Please design the upper skin of a sloping tail panel, left side. It gives the panel its upper aerofoil face and must leave two control surfaces free to turn 25° either way.

The datum is the leading edge at the panel's top end. The panel is 620 mm long with a straight leading edge; the chord grows from 220 to 256 mm. The section is symmetrical, 16% thick inside the skins, with flat rear flanks at 6°.

Printed end pieces reach 10 mm under the skin at 0 and 620. A rib stands at 315 and a 10 mm tube runs inside the nose. A lower skin meets this one on the chord plane.

The control surfaces are 260 mm long, centred at 162 and 462. They hinge 70 mm ahead of the trailing edge, on a nose of 8.4 mm radius, in frames that support the skin beside them. Air load reaches 1.4 kPa. We build 50 a year, for outdoor use.

Formed PC sheet suits a shallow open skin: the tool is simple and the section has no undercut. The wall is 1 mm, added outside the given section, so rib, nose tube and end pieces keep their shape.

Two windows take the control surfaces. Each is 262 mm long, which leaves 1 mm at either end, and runs out through the trailing edge. Its front edge lies 75.5 mm ahead of the trailing edge. The surface's round nose reaches 78.4 mm ahead, so the skin laps it by about 3 mm and shrouds the gap.

Strips of 31, 38 and 27 mm remain beside the windows and carry the aerofoil on to the trailing edge. Their corners have a 2.5 mm radius, which suits a small router cutter and avoids a sharp notch. The ends and the chord-plane edge stop 0.09 mm short of the seams. That is too little to butt without trimming: PC grows by 0.04 mm per °C over 620 mm, so a skin that is 5 °C warmer has used up both end gaps. Dress the edges to fit their neighbours, at the temperature of bonding, before the glue goes on.

The model, in build123d:

```python
"""Upper tail skin left: x down the slope, y aft from the leading edge, z out through the skin. The brief's datum lies at x = 35."""

from functools import cache
from math import asin, atan2, cos, degrees, pi, radians, sin, sqrt, tan
from build123d import *

BOND = 0.15  # glue line under a skin
SEAM = 0.09  # each shell stops so far short of a seam
SLIP = 0.2  # play of a bonded tube in its hole
CLEAR = {3: 3.4, 4: 4.5, 5: 5.5, 6: 6.6, 8: 9}  # clearance holes, ISO 273 medium
FUSE_X, FUSE_Z, FUSE_R = 770, 665, 150
NOSE_Y, NOSE_L, SEAM_Y = -1095, 545, 118
SEAM_GAP = 2
CONE_Y = 1000
CONE_BLEND = 900
CONE_ANGLE = 13.5
HULL_WALL = 1.4
FRAME_T = 3
MAIN_Y, MAIN_PITCH = 200, 130  # the pair of frames that carries wing and leg
LUG_YS = {"nose hatch": (95,), "saddle": (165, 350), "stack hatch": (440, 690, 940), "pod tub": (95, 330)}  # screws of the shells that come off
LUG_RISE = 12
NOSE_LIPS = {"Nose lip": (NOSE_Y, -952, -1000), "Bow lip": (-948, -732, -810), "Bay lip": (-728, -562, -645)}
HATCH_LIP_YS = (-476, -270, -65)
INLET_XS, INLET_YS, INLET_W, INLET_L = (56, 70, 84, 98), (200, 320), 8, 90  # air slots in the saddle, under the wing and ahead of the stack, too narrow for a finger
TAIL_INLET = (1430, 64, 60, 16)  # cools the pusher, and lets a ratchet reach its screws: place, width, length, radius
FILL_D = 38
FILL_ANGLE = 68
SOCKET_D = 12
BLEED_YS, BLEED_D = {"nose hatch": (-500, 0), "saddle": (290, 372), "stack hatch": (396, 960)}, 5  # holes in the crown that let leaked gas out
LIFT_YS = (-645, 915)
MOTOR_WINDOW = 156
TANK_L = 820
TANK_Y = -640
NECK_L = 20
REGULATOR_PORTS = 80
REGULATOR_TAP = 102
RELIEF_D = 10
STACK_Y = 545
PACK = (170, 236, 64)
COLLECTOR_T = 1
INSULATOR_T = 1
END_PLATE = (212, 80, 12)
PORT_X = 74
VALVE_TAP = 27
FAN_BORE = 134
PAD_BOSS = 28
LEG_BOLT_X = 40
SKIN = 1
WING_FOIL = ([(0.024, 55), (0.1, 32), (0.34, 14), (0.76, 0)], 9.5), ([(0.024, 50), (0.045, 20), (0.12, 5), (0.6, 0)], 2.5)  # 14% thick, 4% camber
ROOT_LE, ROOT_CHORD, TAPER_X, TIP_X, TIP_LE, TIP_CHORD = -32, 400, 1200, 2400, 8, 268
JOINT_X = 1700  # transport joint of the plug-in panels
END_RIB_T = 6
WING_WAY = (155, 12)
GLAND_D = 22
GLAND_Y = 190
ARMING_AT = (1640, 117)
LOCK_AT = (200, 7)
LOCK_BLOCK = (30, 24, 19)
FORK = 58
HANGER_T = 6
HANGER_L = 122
HANGER_YS = (45, 285)
HANGER_GUSSET_Y = 68
SADDLE_WINDOW_W, POD_WINDOW_W = 82, 64  # the frames' tongues pass these, under the pylon fairings
TAIL_FOIL = (([(0.024, 55), (0.09, 32), (0.24, 14), (0.4, 0)], 6),) * 2
KNEE = (122, 1116, 1160)
TAIL_SLOPE = 36
TAIL_TOP = 35
TAIL_ROOT = 655
TAIL_TOP_CHORD = 220
TAIL_ROOT_CHORD = 256
TAIL_SPAR_D = 22
TAIL_SPAR_Y = 55
TAIL_LEAD_Y = 100
TAIL_LEAD_D = 20
AILERON_XS = (1490, 2060)
AILERON_L = 320
ELEVON_XS = (197, 497)
ELEVON_L = 260
SHROUD_Y = -75.5
END_GAP = 1
SERVO_Y = -119.5
COVER = (126, 71)
COVER_CORNER = 6
COVER_GAP = 0.6
POD_R = 180
POD_NOSE_Y = -395
POD_NOSE_L = 445
POD_TAPER_Y = 400
POD_TAPER_R = 1130
POD_TAPER_ANGLE = 29
POD_LIPS = {"Pod nose lip": (POD_NOSE_Y, -250, -300), "Pod bow lip": (-249, 52, -100), "Pod taper lip": (398, 700, 560), "Pod tail lip": (701, 980, 820)}
KEY_Y = 378
RANGER_D = 24
RANGER_Y = 380
NECK_Y = TANK_Y + TANK_L + NECK_L
END_PLATE_Y = PACK[1] / 2 + COLLECTOR_T + INSULATOR_T  # inner face, from the stack's middle
VENT_Y = STACK_Y + END_PLATE_Y + END_PLATE[2] + VALVE_TAP
RELIEF_Y = NECK_Y + REGULATOR_PORTS
FILL_Y = NECK_Y + REGULATOR_TAP
FORE_END, AFT_START = SEAM_Y - SEAM_GAP / 2, SEAM_Y + SEAM_GAP / 2
HANGER_XS = (FORK / 2, FUSE_X - FORK / 2 - HANGER_T, FUSE_X + FORK / 2)  # inboard faces
BOLT_L = FORK + 2 * HANGER_T
TAIL = Pos(KNEE) * Rot(0, TAIL_SLOPE, 0)
TAIL_IN_FUSELAGE = Pos(-FUSE_X, 0, -FUSE_Z) * TAIL


def both(x, y):
    return [(x, y), (-x, y)]


def facing(at, way):
    """A place whose z points that way."""
    return Plane(at, z_dir=way).location


def spot(place, *point):
    return (place * Pos(*point)).position


def heading(place, *way):
    return spot(place, *way) - place.position


def polar(r, angle):
    return Vector(r * cos(radians(angle)), r * sin(radians(angle)))


def arc(centre, r, start, end):
    return Edge.make_three_point_arc(*(Vector(centre) + polar(r, a) for a in (start, (start + end) / 2, end)))


def between(one, other):
    """The face between two runs of edges, which lines close where their ends don't meet."""
    ends = [(one[0] @ 0, other[0] @ 0), (one[-1] @ 1, other[-1] @ 1)]
    return Face(Wire([*one, *other, *(Edge.make_line(a, b) for a, b in ends if (a - b).length > 1e-6)]))


def crossing(edges, start, end):
    """Where a run of edges meets a line."""
    return Wire(edges).distance_to_with_closest_points(Edge.make_line(start, end))[1]


def nose_line(r, tip, length, end, inset):
    """The shell's inner face is an ellipse, and the other lines run parallel to it."""
    a, b, out, turns = r - HULL_WALL, length - HULL_WALL, HULL_WALL - inset, [k * pi / 40 for k in range(21)]
    points = [Vector(a * sin(t), tip + length - b * cos(t)) + Vector(b * sin(t), -a * cos(t)).normalized() * out for t in turns]
    nose = Edge.make_spline(points, [Vector(a + out * b / a, 0), Vector(0, b + out * a / b)], parameters=turns, scale=False)
    return [nose, Edge.make_line(points[-1], (r - inset, end))]


def fore_line(inset, end=FORE_END):
    return nose_line(FUSE_R, NOSE_Y, NOSE_L, end, inset)


def mid_line(inset, start=AFT_START, end=CONE_Y):
    return [Edge.make_line((FUSE_R - inset, start), (FUSE_R - inset, end))]


def pod_line(inset):
    taper = arc((POD_R - POD_TAPER_R, POD_TAPER_Y), POD_TAPER_R - inset, 0, POD_TAPER_ANGLE)
    tip_r = (taper @ 1).X / cos(radians(POD_TAPER_ANGLE))
    return [*nose_line(POD_R, POD_NOSE_Y, POD_NOSE_L, POD_TAPER_Y, inset), taper, arc(taper @ 1 - polar(tip_r, POD_TAPER_ANGLE), tip_r, POD_TAPER_ANGLE, 90)]


def frame_r(y, t=FRAME_T):
    """Radius of a frame that is bonded into the fuselage at y."""
    inset, y = HULL_WALL + BOND, y + (t / 2 if y > 0 else -t / 2)
    if y < NOSE_Y + NOSE_L:
        return (FUSE_R - inset) * sqrt(1 - ((NOSE_Y + NOSE_L - y) / (NOSE_L - inset)) ** 2)
    run = min(max(y - CONE_Y, 0), (CONE_BLEND - inset) * sin(radians(CONE_ANGLE)))
    return FUSE_R - CONE_BLEND + sqrt((CONE_BLEND - inset) ** 2 - run**2) - max(y - CONE_Y - run, 0) * tan(radians(CONE_ANGLE))


def foil_side(foil, side, le, chord, out=0.0, end=1.0):
    chain, slope = foil[side < 0]
    at, angle, edges = Vector(le, 0), 90, []
    for r, to in [*chain, (None, -slope)]:
        r = r * chord if r else ((le + chord - at.X) * tan(radians(slope)) - at.Y) / (1 / cos(radians(slope)) - 1)
        centre = at - polar(r, angle + 90)
        points = [centre + polar(r + out, a + 90) for a in (angle, (angle + to) / 2, to)]
        edges.append(Edge.make_three_point_arc(*(Vector(p.X, side * p.Y) for p in points)))
        at, angle = centre + polar(r, to + 90), to
    tail = (1 - end) * chord * tan(radians(slope)) + out / cos(radians(slope))
    return [*edges, Edge.make_line(edges[-1] @ 1, (le + end * chord, side * tail))]


def wing_at(x):
    """Aerofoil, leading edge and chord at a station of the wing."""
    f = max(x - TAPER_X, 0) / (TIP_X - TAPER_X)
    return WING_FOIL, ROOT_LE + f * (TIP_LE - ROOT_LE), ROOT_CHORD + f * (TIP_CHORD - ROOT_CHORD)


def tail_at(x):
    return TAIL_FOIL, 0, TAIL_TOP_CHORD + max(x - TAIL_TOP, 0) / (TAIL_ROOT - TAIL_TOP) * (TAIL_ROOT_CHORD - TAIL_TOP_CHORD)


def station(x):
    return Plane.YZ.offset(x).location


def tapered(faces):
    """A ruled loft whose flat flanks are true planes."""
    flat = lambda face: all(edge.length - (edge @ 1 - edge @ 0).length < 1e-6 for edge in face.edges())
    ruled = Solid.make_loft([face.outer_wire() for face in faces], ruled=True)
    return Solid(Shell([Face(Wire([Edge.make_line(edge @ 0, edge @ 1) for edge in face.edges()])) if flat(face) else face for face in ruled.faces()]))


def skin_sections(shape_at, xs, side):
    return [station(x) * between(*(foil_side(shape_at(x)[0], side, *shape_at(x)[1:], out) for out in (SKIN, 0))) for x in xs]


def wing_top(y):
    """Height of the inner wing's upper face over its chord."""
    return crossing(foil_side(WING_FOIL, 1, ROOT_LE, ROOT_CHORD, SKIN), (y, 0), (y, ROOT_CHORD)).Y


def wing_floor(x, y):
    """A place on the inside of the lower skin's flat flank, z up."""
    foil, le, chord = wing_at(abs(x))
    return Pos(x, y, (y - le - chord) * tan(radians(foil[1][1]))) * Rot(foil[1][1], 0, 0)


def control_place(shape_at, x, hand=1):
    """The frame of a control surface whose middle is at station x, on the right or the left panel."""
    edge = [Vector(hand * s, sum(shape_at(s)[1:]), 0) for s in (x, x + 1)]
    along = (edge[1] - edge[0]) * hand
    flank = polar(1, shape_at(x)[0][1][1])
    return Plane(edge[0], x_dir=along, z_dir=along.cross(Vector(0, flank.X, flank.Y))).location


def plan_of(place, x, y, w, l, r):
    """A rounded window that lies in a control surface's frame, as seen from above."""
    along, centre = heading(place, 1, 0, 0), spot(place, x, y, 0)
    with BuildSketch() as window:
        with Locations(Pos(centre.X, centre.Y) * Rot(0, 0, degrees(atan2(along.Y, along.X)))):
            RectangleRounded(w, l, r)
    return window.face()


def plan(x, y, w, l=None, r=4):
    """A round or rounded window, as seen from above."""
    with BuildSketch() as window:
        with Locations((x, y)):
            if l:
                RectangleRounded(w, l, r)
            else:
                Circle(w / 2)
    return window.face()


def control_cuts(shape_at, xs, length, side):
    """The windows that control surfaces and their servo covers need in a skin."""
    places = [control_place(shape_at, x) for x in xs]
    windows = [plan_of(at, 0, SHROUD_Y + 45, length + 2 * END_GAP, 90, 2.5) for at in places]
    return windows + [plan_of(at, 0, SERVO_Y, *(size + 2 * COVER_GAP for size in COVER), COVER_CORNER + COVER_GAP) for at in places if side < 0]


@cache
def screw_places(line, y):
    """Where screws at y enter a round body square to its face, z outward: over the rim at +x and at -x, and under it at +x."""
    a, b = (crossing(line(0), (0, v), (2 * POD_R, v)) for v in (y - 0.5, y + 0.5))
    rise = degrees(asin(2 * LUG_RISE / (a.X + b.X)))
    return [Rot(0, turn, 0) * facing((a + b) / 2, (b.Y - a.Y, a.X - b.X, 0)) for turn in (-rise, 180 + rise, rise)]


SCREWED = {
    "nose hatch": (fore_line, [*(lip[2] for lip in NOSE_LIPS.values()), *HATCH_LIP_YS, *LUG_YS["nose hatch"]]),
    "saddle": (mid_line, LUG_YS["saddle"]),
    "stack hatch": (mid_line, LUG_YS["stack hatch"]),
    "pod tub": (pod_line, [*(lip[2] for lip in POD_LIPS.values()), *LUG_YS["pod tub"]]),
}


def hole_at(place, d):
    return place.position, heading(place, 0, 0, -1), d


def screw_holes(name, turned=Pos()):
    line, ys = SCREWED[name]
    return [hole_at(turned * at, CLEAR[4]) for y in ys for at in screw_places(line, y)[:2]]


def fill_place(side):
    """On the hull's belly, z outward and y along the fuselage."""
    return Pos(0, FILL_Y, 0) * Rot(0, side * (90 + FILL_ANGLE), 0) * Pos(0, 0, FUSE_R)


def belly_hole(r, x, y, d):
    return Vector(x, y, -sqrt(r * r - x * x)), Vector(0, 0, 1), d


def cone_hole(y, d):
    """Where a line down the tail's slope, so far behind its leading edge, enters the tail cone."""
    centre = spot(TAIL_IN_FUSELAGE.inverse(), 0, 0, 0)
    r = frame_r(KNEE[1] + y, 0) + HULL_WALL
    return spot(TAIL_IN_FUSELAGE, centre.X - sqrt(r * r - centre.Z**2), y, 0), heading(TAIL_IN_FUSELAGE, 1, 0, 0), d


HOLE_REACH = 9  # a hole through a shell runs so far to each side of its face


@cache
def cuts(name):
    """The routed windows and the drilled holes (place, way, diameter) of each formed shell."""
    if name == "nose hull":
        return [plan(0, LIFT_YS[0], MOTOR_WINDOW)], []
    if name == "rear hull":
        holes = [belly_hole(FUSE_R, -PORT_X, VENT_Y, 7), belly_hole(FUSE_R, 0, RELIEF_Y, RELIEF_D + 0.5), *(hole_at(fill_place(s), FILL_D) for s in (1, -1))]
        return [plan(0, LIFT_YS[1], MOTOR_WINDOW), plan(0, STACK_Y, FAN_BORE), plan(0, *TAIL_INLET), *(plan(x, y, PAD_BOSS + 2) for x, y in both(LEG_BOLT_X, MAIN_Y))], holes
    if name in BLEED_YS:
        holes = screw_holes(name) + [(Vector(0, y, FUSE_R), Vector(0, 0, -1), BLEED_D) for y in BLEED_YS[name]]
        slots = [plan(s * x, y, INLET_W, INLET_L, 3.5) for y in INLET_YS for x in INLET_XS for s in (1, -1)]
        return [plan(0, MAIN_Y - 10, SADDLE_WINDOW_W, MAIN_PITCH + 42), *slots] if name == "saddle" else [], holes
    if name == "cone top":
        return [], [cone_hole(TAIL_SPAR_Y, TAIL_SPAR_D + 1), cone_hole(TAIL_LEAD_Y, TAIL_LEAD_D)]
    if name == "pod top":
        return [plan(0, MAIN_Y, POD_WINDOW_W, MAIN_PITCH + 22)], [(Vector(0, KEY_Y, POD_R), Vector(0, 0, -1), SOCKET_D + SLIP)]
    if name == "pod tub":
        return [], [*screw_holes(name, Rot(0, 180, 0)), belly_hole(POD_R, 0, RANGER_Y, RANGER_D + SLIP)]
    if name == "upper wing":
        windows = control_cuts(wing_at, AILERON_XS[:1], AILERON_L, 1)
        return [*windows, plan(17, WING_WAY[0], 14)], [(Vector((FORK + HANGER_T) / 2, y, wing_top(y)), Vector(0, 0, -1), CLEAR[3]) for y in HANGER_YS]
    if name == "lower wing":
        windows = control_cuts(wing_at, AILERON_XS[:1], AILERON_L, -1)
        front, back = HANGER_GUSSET_Y - 2, MAIN_Y + HANGER_L / 2 + 4
        slots = [plan(x + HANGER_T / 2, (front + back) / 2, HANGER_T + 1, back - front, 2.5) for x in HANGER_XS]  # the glue that holds the hangers seals them
        holes = [((JOINT_X - END_RIB_T - LOCK_BLOCK[0] / 2, LOCK_AT[0]), 10), ((FUSE_X, GLAND_Y), GLAND_D), (ARMING_AT, SOCKET_D + SLIP)]
        return [*windows, plan(0, MAIN_Y, BOLT_L + 2, HANGER_L + 8, 3), *slots], [hole_at(wing_floor(*at) * Rot(180, 0, 0), d) for at, d in holes]
    side = 1 if name.startswith("upper") else -1
    if name.endswith("panel"):
        return control_cuts(wing_at, AILERON_XS[1:], AILERON_L, side), []
    return control_cuts(tail_at, ELEVON_XS, ELEVON_L, side), []


def trimmed(blank, name, seams):
    windows, holes = cuts(name)
    with BuildPart() as shell:
        add(blank)
        for seam in [Plane.XY, *seams]:
            with Locations(seam):
                Box(3 * TIP_X, 3 * TIP_X, 2 * SEAM, mode=Mode.SUBTRACT)
        for window in windows:
            extrude(window, amount=2 * POD_R, both=True, mode=Mode.SUBTRACT)
        for at, way, d in holes:
            with Locations(facing(at, way)):
                Cylinder(d / 2, 2 * HOLE_REACH, mode=Mode.SUBTRACT)
    return shell.part


def skin(shape_at, xs, side, name):
    return trimmed(tapered(skin_sections(shape_at, xs, side)), name, [Plane.YZ.offset(x) for x in (xs[0], xs[-1])])


TAIL_XS = (TAIL_TOP, TAIL_ROOT)


@cache
def make_tail_skin(side):
    return skin(tail_at, TAIL_XS, side, "upper tail" if side > 0 else "lower tail")


result = make_tail_skin(1)
```
